- Job: carries the idler pulley at the far end of a toothed-belt axis.
- Datum: the front face of the tensioner slide that holds the pin. The slide is 8 mm thick with an 8 mm reamed hole.
- In front of the slide is a 10 mm web. The pin passes through its slot, 10.3 mm wide, and moves along it when the belt is tensioned.
- The pulley runs on two 695 bearings (5 x 13 x 4 mm, inner ring 7.6 mm outside) side by side, their common middle 22 mm from the datum.
- The pulley's own bore is 11 mm and starts 14 mm from the datum.
- Load: up to 380 N across the pin at the belt's middle.
- The pulley must come off from the front without disturbing the slide.
- 600 a year.

The load hangs 22 mm out from the slide, so bending at the slide's face sets the thickness. An 8 mm root sees 380 x 22 / 50 = 167 MPa, which 303 stainless bar carries. The pin is turned.

- The spigot is 8.04 mm for a press fit in the 8 mm hole, 7 mm long with a tapered lead. It stays inside the 8 mm slide.
- The body is 10 mm: it seats on the slide with a 1 mm shoulder and still passes the 10.3 mm slot.
- Its front end tapers to 7.4 mm, so it touches only the bearings' 7.6 mm inner rings.
- The journal is 5 mm and 8 mm long, exactly two bearings.
- An M3 thread in the end takes a screw and washer that keep the bearings on, and lets the pulley off from the front.

The journal is turned first, and the spigot from a collet on the second side.

CAD program (FreeCAD, mm):

```python
"""Idler pin, its front toward +z. z = 0 is the web's front face; the datum, the slide's front face, is at z = -10."""

import FreeCAD as App
import Part
from FreeCAD import Vector

Z = Vector(0, 0, 1)
PITCH = {3: 0.5, 4: 0.7, 5: 0.8, 6: 1.0, 8: 1.25}

MOUNT_T = 10
PULLEY_GAP = 6
HUB_L = 8
RIM_T = 1
FACE_W = 14
BELT_OFF_MOTOR = PULLEY_GAP + HUB_L + RIM_T + FACE_W / 2
BELT_Z = BELT_OFF_MOTOR - MOUNT_T
IDLER_SEAT = BELT_Z - 4
IDLER_PIN_D = 10
IDLER_SPIGOT = 8

# Cap screw: point is the mouth of the thread; way is where the shank points; grip is from there back to the head.
IDLER_FIX = {"d": 3, "length": 6, "grip": 0.5, "way": -Z, "point": Vector(0, 0, IDLER_SEAT + 8)}


def turned(profile):
    """Revolves (radius, z) corners about z."""
    points = [Vector(r, 0, z) for r, z in profile]
    face = Part.Face(Part.makePolygon(points + points[:1]))
    return face.revolve(Vector(0, 0, 0), Z, 360)


def drill(shape, d, point, way, depth):
    return shape.cut(Part.makeCylinder(d / 2, depth, point, way))


def tap_drill(d, pitch):
    return round(d - pitch + 0.001, 1)


def blind_thread(shape, d, point, way, depth):
    pitch = PITCH[d]
    shape = drill(shape, d, point, way, depth)
    return drill(shape, tap_drill(d, pitch), point, way, depth + 2 * pitch)


def tap(shape, fixing):
    d = fixing["d"]
    depth = fixing["length"] - fixing["grip"] + 2 * PITCH[d]
    return blind_thread(shape, d, fixing["point"], fixing["way"], depth)


IDLER_PIN = [(IDLER_SPIGOT / 2 - 0.3, -MOUNT_T - 7), (IDLER_SPIGOT / 2 + 0.02, -MOUNT_T - 6), (IDLER_SPIGOT / 2 + 0.02, -MOUNT_T), (IDLER_PIN_D / 2, -MOUNT_T),
             (IDLER_PIN_D / 2, IDLER_SEAT - 1.3), (3.7, IDLER_SEAT), (2.5, IDLER_SEAT), (2.5, IDLER_SEAT + 7.7), (2.2, IDLER_SEAT + 8)]


def solid_of(profile):
    return [(0, profile[0][1]), *profile, (0, profile[-1][1])]


part = turned(solid_of(IDLER_PIN))
part = tap(part, IDLER_FIX)

result = part.removeSplitter()
Part.show(result)
```
